The battery of a hand-launched glider drone is changed through an opening in the top of its foam pod, and we need 20,000 lids a year that lift off by hand outdoors. Measured aft from the spinner tip (X) and up from the belly (Z), the opening runs from X 128 to 243 with sides down to Z 109, between a cowl that ends at X 92 and another hatch that starts at X 268. The lid lies flush in a recess 0.75 mm deep and continues the pod's rounded skin, whose crown is at Z 135, 167, 187 and 190 and whose half width is 32.5, 38.5, 41.5 and 41.5 mm at X 90, 135, 220 and 300, widest between Z 93 and 100; magnets in the foam wait on the crown line at X 118 and 252, and suction at 15 m/s lifts the lid with about 2 N.

A light, curved skin with only 2 N on it suits vacuum forming. I use tinted PETG, so the colour is in the sheet and needs no paint, and rout the outline afterwards. The skin is 0.7 mm thick, which leaves 0.05 mm in the recess and keeps it flush.

The side edges run at Z 104 to 107. That is above the pod's widest line, so the lid has no undercut and lifts off the foam upward and slightly forward. They lap the foam beside the opening by at least 3 mm. Behind it the lid ends at X 262, a lap of 19 mm that also covers the rear magnet. In front the edge climbs and meets the crown near X 97, clear of the cowl and ahead of the front magnet. The outline's corners have 18 mm radii, so no sharp point can catch or start a tear. There are no holes; mating magnets are glued underneath.

The part in FreeCAD (millimetres):

```python
"""Canopy. Its origin lies on the pod's centre plane at X 262, Z 104 of the brief; X runs aft and Z up."""

import math
import FreeCAD as App
import Part
from FreeCAD import Vector

POD = [(44, 71, 115, 23.5, 93, 5, 5), (62, 62, 123, 27.5, 93, 5, 5), (90, 51, 135, 32.5, 94, 4.5, 4.5), (135, 33, 167, 38.5, 100, 4, 4),
       (220, 9, 187, 41.5, 99, 4, 5), (300, 1, 190, 41.5, 93, 4, 7), (380, 2, 190, 41, 90, 4, 7), (470, 10, 181, 40, 88, 4, 4.5),
       (570, 26, 163, 36, 88, 3.8, 3.8), (680, 42, 145, 30, 88, 3.3, 3.3), (800, 51, 131, 24, 88, 3.3, 3.3), (930, 55, 120, 21, 87, 3.3, 3.3),
       (1040, 55, 115, 19, 86, 3.3, 3.3), (1120, 55, 122, 18, 87, 3.3, 3.3), (1190, 55, 127, 16.5, 88, 3.3, 3.3), (1245, 54, 127, 12.5, 89, 3.3, 3.3),
       (1305, 54, 127, 7, 90, 3.3, 3.3)]
POD_FULLNESS = 2.3
SHELL = 0.7
SILL = Vector(262, 0, 104)
CANOPY = [(-202, 61), (-122, 3), (0, 0), (0, 110), (-202, 110)]
CANOPY_CORNER = 18


def between(rows, k, t):
    """The row at fraction t from row k to the next, on curves that never overshoot."""
    steps = spacing(rows)
    rates = [[(v - u) / h for u, v in zip(a, b)] for a, b, h in zip(rows, rows[1:], steps)]
    slopes = [rates[0], *([2 * p * q / (p + q) if p * q > 0 else 0 for p, q in zip(a, b)] for a, b in zip(rates, rates[1:])), rates[-1]]
    return [(1 + 2 * t) * (1 - t) ** 2 * a + t * t * (3 - 2 * t) * b + steps[k] * t * (1 - t) * ((1 - t) * p - t * q)
            for a, b, p, q in zip(rows[k], rows[k + 1], slopes[k], slopes[k + 1])]


def spacing(rows):
    return [math.hypot(b[0] - a[0], b[1] - a[1]) for a, b in zip(rows, rows[1:])]


def even(rows, count):
    """Rows at even steps along the outline, for a fair loft."""
    steps, out = spacing(rows), []
    for i in range(count):
        s, k = i * sum(steps) / (count - 1), 0
        while k < len(steps) - 1 and s > steps[k]:
            s, k = s - steps[k], k + 1
        out.append(between(rows, k, s / steps[k]))
    return out


def curve(points):
    """A closed smooth curve through the points."""
    spline = Part.BSplineCurve()
    spline.interpolate(Points=points, PeriodicFlag=True, Parameters=[float(i) for i in range(len(points) + 1)])
    return spline.toShape()


def prism(points, start, end, radius):
    """A polygon in X and Z raised from start to end along Y, with its corners rounded."""
    corners = [Vector(x, start, z) for x, z in points]
    solid = Part.Face(Part.makePolygon(corners + corners[:1])).extrude(Vector(0, end - start, 0))
    middle = (start + end) / 2
    return solid.makeFillet(radius, [e for e in solid.Edges if abs(e.CenterOfMass.y - middle) < 0.001])


def pod(inset=0.0):
    """Pod and boom, drawn in by inset."""
    rows, wires = even(POD, 37), []
    power = lambda v: math.copysign(abs(round(v, 9)) ** (2 / POD_FULLNESS), v)
    turns = [i * math.pi / 8 for i in range(16)]
    for k, (x, belly, crown, half, mid, *_) in enumerate(rows):
        a, b = rows[max(k - 1, 0)], rows[min(k + 1, len(rows) - 1)]
        low, high, side = (inset * math.hypot(1, (b[i] - a[i]) / (b[0] - a[0])) for i in (1, 2, 3))
        wires.append(Part.Wire([curve([Vector(x, (half - side) * power(math.cos(t)),
                                              mid + power(math.sin(t)) * (crown - high - mid if t < math.pi else mid - belly - low))
                                       for t in turns])]))
    return Part.makeLoft(wires, True, False, False, 8)


region = prism(CANOPY, -50, 50, CANOPY_CORNER)

cover = pod().translated(-SILL).common(region)
cover = cover.cut(pod(SHELL).translated(-SILL))

result = cover
Part.show(result)
```
